Design one sprung contact of a probe head, which carries current from a flat pad to a solder bump on a chip. Heights are in millimetres from the pad.

- The free tip stands at 8.2. The bump pushes it in by 0.075, at most 0.1, and it must return by itself.
- Force at 0.075: 4 to 7 gf.
- First guide hole: 0.15 diameter, from 0.3 to 1.8, opening to 0.6 at its far face.
- Second guide hole: 0.15 diameter, from 6.3 to 7.8, opening to 0.2 at its near face, set 1.26 to one side.
- A loose film with a 0.25 hole lies between 1.8 and 2.1.
- Identical neighbours stand 0.8 away in both directions, later about 0.25.
- It must not drop out of the guides either way, even with the pad removed.
- Up to 85 °C; 41,800 a year.

The travel has to come from the contact's own bending, since a coil and barrel will not fit at the later pitch. It is a single 0.1 mm wire of beryllium copper, which conducts and is bought already hardened. It is bent in one plane and ground to length.

A straight head 2.12 mm long passes the first guide and the film. A bow of 3 mm radius follows, with a 0.3 mm radius knee at each end, three wire diameters. The knees turn 22° and 55°; the difference in their reach, 1.571 − 0.315, gives the 1.26 mm offset.

The knee at the tip ends 0.06 mm inside the mouth of the second hole; about 0.07 mm further out it catches there, so the wire cannot fall out. The knee at the head stops it from sliding back through the first. The straight tip is 1.84 mm long. Bare, it would rub on the wall of its hole with 0.05 mm of play and nothing against wear, so it has a coat of nickel 0.012 mm thick. That makes it 0.124 mm thick and leaves 0.026 mm of play. The coat is on the straight part alone, so the knees and the bow bend as bare wire.

I estimate 4.7 gf at 0.075 mm, and 390 MPa at full travel against a yield above 900. Both need testing.

The model, in build123d:

```python
"""Needle. From the pad: head, knee, bow, knee, and a flat tip for bumps. The knees keep it between the guides:
with the pad removed it slides back 0.7 at most, and its tip stays 1.1 in the second guide hole."""

from math import cos, radians, sin
from build123d import *

HEAD_T = 4.5
GUIDE_T = 1.5
WIRE_D, HEAD_OUT, TIP_OUT, TIP_L = 0.1, 0.3, 0.4, 1.84
TIP_NICKEL = 0.012  # a wear coat on the straight tip alone, which leaves it 0.026 of play in its hole
BOW_R, SHIN_L, KNEE_R = 3, 0.2, 0.3  # 4.7 gf at the usual 0.075 of overdrive, 5.7 with the guide's drag
HEAD_KNEE, TIP_KNEE = 22, 55  # degrees
NEEDLE_BENDS = [(KNEE_R, -HEAD_KNEE, SHIN_L), (BOW_R, HEAD_KNEE + TIP_KNEE, SHIN_L), (KNEE_R, -TIP_KNEE, TIP_L)]  # radius, angle, straight after it
BOW_H = sum((BOW_R + KNEE_R) * sin(radians(a)) + SHIN_L * cos(radians(a)) for a in (HEAD_KNEE, TIP_KNEE))
NEEDLE_H = HEAD_OUT + 2 * GUIDE_T + HEAD_T + TIP_OUT
HEAD_L = NEEDLE_H - BOW_H - TIP_L

with BuildPart() as needle:
    with BuildLine(Plane.XZ):
        wire = Line((0, 0), (0, HEAD_L))
        for radius, angle, straight in NEEDLE_BENDS:
            bend = JernArc(wire @ 1, wire % 1, radius, angle)
            wire = Line(bend @ 1, bend @ 1 + (bend % 1) * straight)
    with BuildSketch():
        Circle(WIRE_D / 2)
    sweep()
    with Locations(wire @ 0):  # the coated tip, from the last knee outward
        Cylinder(WIRE_D / 2 + TIP_NICKEL, TIP_L, align=(Align.CENTER, Align.CENTER, Align.MIN))

result = needle.part
```
